In a robot's wrist, a bevel wheel has to drive a spur idler on the outside of the housing wall. You're designing the shaft with the pinion that links them. Distances run outward along the shaft from the wrist's middle plane. The bevel wheel's 12 mm bore, finished to 11.985 for a shrink fit, starts at 10 or 17, depending on the side of the wrist, and ends at 40.6, with a keyway for a 4 x 4 x 18 key. A 0.5 mm shim follows, then a double-row bearing, 12 x 32 x 15.9, from 41.1 to 57. The idler has 51 teeth, module 1.25, shift -0.2, from 60 to 70, on a centre distance of 40.75. The pinion turns 6 times for one turn of an 84-tooth wheel beyond the idler. Peak torque 15 Nm, both ways, in oil. Two per robot: 6,000 a year.

Six to one against 84 teeth gives a 14-tooth pinion. Its shift of +0.3 fits the centre distance and thickens the roots. It is cut in one piece with the shaft, since its root is only 15 mm across and would leave little metal round a 12 mm bore.

At 15 Nm the teeth carry 15 / 0.00875 = 1,714 N, about 400 MPa at the root (Lewis, form factor 0.34). That calls for 16MnCr5, hardened at the teeth.

The 12.01 seat runs from 18 to 57 through bevel wheel, shim and bearing, so all of them go on from one end. The bearing is pressed on. The wheel's bore is 0.025 smaller than the seat, so the wheel is warmed to 150 °C and slid onto the chilled shaft. A 15 mm collar stops the bearing. It is no larger than the tooth root, so the hob runs out over it. The teeth span 59.5 to 70.5, half a millimetre past the idler on each side.

The keyseat is 2.5 deep, from 20 to 38. Torsion there stays below 16 x 15,000 / (π x 9.5³) = 90 MPa.

The part in build123d (millimetres):

```python
"""Cross shaft."""

import math
from typing import NamedTuple
from build123d import *

class Gear(NamedTuple):
    """thinned: this gear's share of the play in its mesh."""
    module: float
    teeth: int
    shift: float
    start: float
    end: float
    thinned: float = 0.01


class Key(NamedTuple):
    width: float
    high: float
    long: float
    sunk: float


class Round(NamedTuple):
    """A turned piece along Z: where it starts, then (diameter, end) steps outside and inside."""
    start: float
    outside: tuple
    inside: tuple = ()
    square_rim: bool = False


class Cut(NamedTuple):
    """A machined feature that opens toward way. A face lies at its places and clears depth above them; all others go depth down from there.
    kind: face, pocket, groove, seat (a bored fit), slot, spot, drill, ream, tap or fine tap.
    size: a diameter, (length, width, corner), a groove's two diameters, or a slot's (length, width, direction)."""
    kind: str
    size: object
    depth: float
    places: list
    way: tuple


FORE = (1, 0, 0)
LEFT = (0, 1, 0)
UP = (0, 0, 1)
PITCH = {3: 0.5, 4: 0.7, 5: 0.8, 6: 1, 8: 1.25, 10: 1.5, 12: 1.75, 16: 2, 20: 2.5}
FINE_PITCH = 1.5
JOURNAL = 0.01
LEAD_IN = 0.5
DRILL_POINT = 140
HUB_KEY = Key(4, 4, 18, 2.5)
CROSS_TEETH = Gear(1.25, 14, 0.3, 59.5, 70.5)
CROSS_SEAT = 12 + JOURNAL
CROSS_KEY = 29
CROSS_SHAFT = Round(18, ((CROSS_SEAT, 57), (15, 59.5), (20.75, 70.5)))


def axis_at(point, way, across=None):
    """A frame whose Z runs along way."""
    return Plane(point, across or (LEFT if abs(way[0]) > 0.9 else FORE), way).location


def spun(profile, point=(0, 0, 0), way=UP):
    """A (radius, height) profile revolved about way."""
    with BuildPart() as solid:
        with BuildSketch(Plane.XZ):
            Polygon(*profile, align=None)
        revolve(axis=Axis.Z)
    return axis_at(point, way) * solid.part


def rod(diameter, start, end, point=(0, 0, 0), way=UP):
    return axis_at(point, way) * Solid.make_cylinder(diameter / 2, end - start, Plane.XY.offset(start))


def pad(size, high, top, way, draft=0, across=None):
    """A rounded rectangle (length, width, corner) at top, which widens by its draft over high below it."""
    grow = high * math.tan(math.radians(draft))
    with BuildPart() as solid:
        with BuildSketch():
            RectangleRounded(*size)
        if draft:
            with BuildSketch(Plane.XY.offset(-high)):
                RectangleRounded(size[0] + 2 * grow, size[1] + 2 * grow, size[2] + grow)
            loft(ruled=True)
        else:
            extrude(amount=-high)
    return axis_at(top, way, across) * solid.part


def pitch_of(cut):
    return FINE_PITCH if cut.kind == "fine tap" else PITCH[cut.size]


def cutter(cut):
    """What one cut takes away, with its place at the origin and its way along Z."""
    top, floor = (cut.depth, 0) if cut.kind == "face" else (0, -cut.depth)
    if cut.kind == "groove":
        return rod(cut.size[1], floor, top) - rod(cut.size[0], floor, top)
    if cut.kind == "slot":
        along = toward(axis_at((0, 0, 0), cut.way).inverse(), cut.size[2])
        with BuildPart() as slot:
            with BuildSketch():
                SlotOverall(*cut.size[:2], rotation=math.degrees(math.atan2(along.Y, along.X)))
            extrude(amount=floor)
        return slot.part
    if isinstance(cut.size, tuple):
        return pad(cut.size, cut.depth, (0, 0, top), UP)
    r, point = cut.size / 2, 1 / math.tan(math.radians(DRILL_POINT / 2))
    if cut.kind == "seat":
        return spun([(0, 0), (r + LEAD_IN, 0), (r, -LEAD_IN), (r, floor), (0, floor)])
    if cut.kind in ("drill", "ream"):
        return spun([(0, 0), (r, 0), (r, floor), (0, floor - r * point)])
    if cut.kind.endswith("tap"):
        core, end = r - pitch_of(cut) / 2, floor - 2 * pitch_of(cut)
        return spun([(0, 0), (r, 0), (r, floor), (core, floor), (core, end), (0, end - core * point)])
    return rod(cut.size, floor, top)


def machine(cuts):
    """Takes the cuts from the part that is being built."""
    tools = [axis_at(place, cut.way) * tool for cut in cuts for tool in [cutter(cut)] for place in cut.places]
    if tools:
        add(tools, mode=Mode.SUBTRACT, clean=False)


def half_section(piece):
    """The (radius, height) outline of a turned piece, each outside corner with a lead-in."""
    def steps(rows):
        starts = [piece.start, *(end for _, end in rows)]
        return [point for (d, end), start in zip(rows, starts) for point in ((d / 2, start), (d / 2, end))]

    corners = steps(piece.outside) + steps(piece.inside or ((0, piece.outside[-1][1]),))[::-1]
    outline = []
    for a, b, c in zip(corners[-1:] + corners, corners, corners[1:] + corners[:1]):
        convex = (b[0] - a[0]) * (c[1] - b[1]) > (b[1] - a[1]) * (c[0] - b[0])
        lead = min(LEAD_IN, 0.3 * math.dist(a, b), 0.3 * math.dist(b, c))
        if convex and b[0] > 0 and lead > 0.2 and not (piece.square_rim and b[0] == max(corners)[0]):
            outline += [tuple(u + (v - u) * lead / math.dist(b, other) for u, v in zip(b, other)) for other in (a, c)]
        else:
            outline.append(b)
    return outline


def half_gap(gear, radius):
    """Half the angle of the gap between two 20 degree involute teeth at a radius, in radians."""
    pressure, (module, teeth, shift, *_) = math.radians(20), gear
    roll = math.acos(min(module * teeth / 2 * math.cos(pressure) / radius, 1))
    tooth = (math.pi / 2 + 2 * shift * math.tan(pressure) - gear.thinned / module) / teeth
    return math.pi / teeth - tooth - (math.tan(pressure) - pressure) + (math.tan(roll) - roll)


def tooth_gaps(gear):
    """The ring of metal that the hob takes away; a gap lies on +X. The flanks are hobbed to size and run in, for want of a gear grinder."""
    m, pitch = gear.module, gear.module * (gear.teeth / 2 + gear.shift)
    radii = (pitch - 0.9 * m, pitch, pitch + 1.05 * m)
    flank = [(r, half_gap(gear, r)) for r in radii]
    root = (pitch - 1.25 * m, min(0.62 * flank[0][1], 0.36 * m / pitch))
    sides = [[Vector(r * math.cos(t := 2 * math.pi * k / gear.teeth + way * a), r * math.sin(t), gear.start) for r, a in (root, *flank)]
             for k in range(gear.teeth) for way in (-1, 1)]
    edges = []
    for down, up, following in zip(sides[::2], sides[1::2], sides[2::2] + sides[:1]):
        edges += [Edge.make_three_point_arc(*down[:0:-1]), Edge.make_line(down[1], down[0]), Edge.make_line(down[0], up[0]),
                  Edge.make_line(up[0], up[1]), Edge.make_three_point_arc(*up[1:]), Edge.make_line(up[3], following[3])]
    rim = Wire.make_circle(pitch + 3 * m, Plane.XY.offset(gear.start))
    return Solid.extrude(Face(rim, [Wire(edges)]), (0, 0, gear.end - gear.start))


def turned(piece, *gears, cuts=(), grooves=()):
    with BuildPart() as solid:
        with BuildSketch(Plane.XZ):
            Polygon(*half_section(piece), align=None)
        revolve(axis=Axis.Z)
        machine(cuts)
        for gaps in (*grooves, *map(tooth_gaps, gears)):
            add(gaps, mode=Mode.SUBTRACT, clean=False)
    return solid.part


def keyseat(key, shaft, *heights):
    return Cut("slot", (key.long, key.width, UP), key.sunk, [(shaft / 2, 0, z) for z in heights], FORE)


CROSS_SHAFT_CUTS = [keyseat(HUB_KEY, CROSS_SEAT, CROSS_KEY)]


def toward(frame, way):
    return (frame * Pos(way)).position - frame.position


result = turned(CROSS_SHAFT, CROSS_TEETH, cuts=CROSS_SHAFT_CUTS)
```
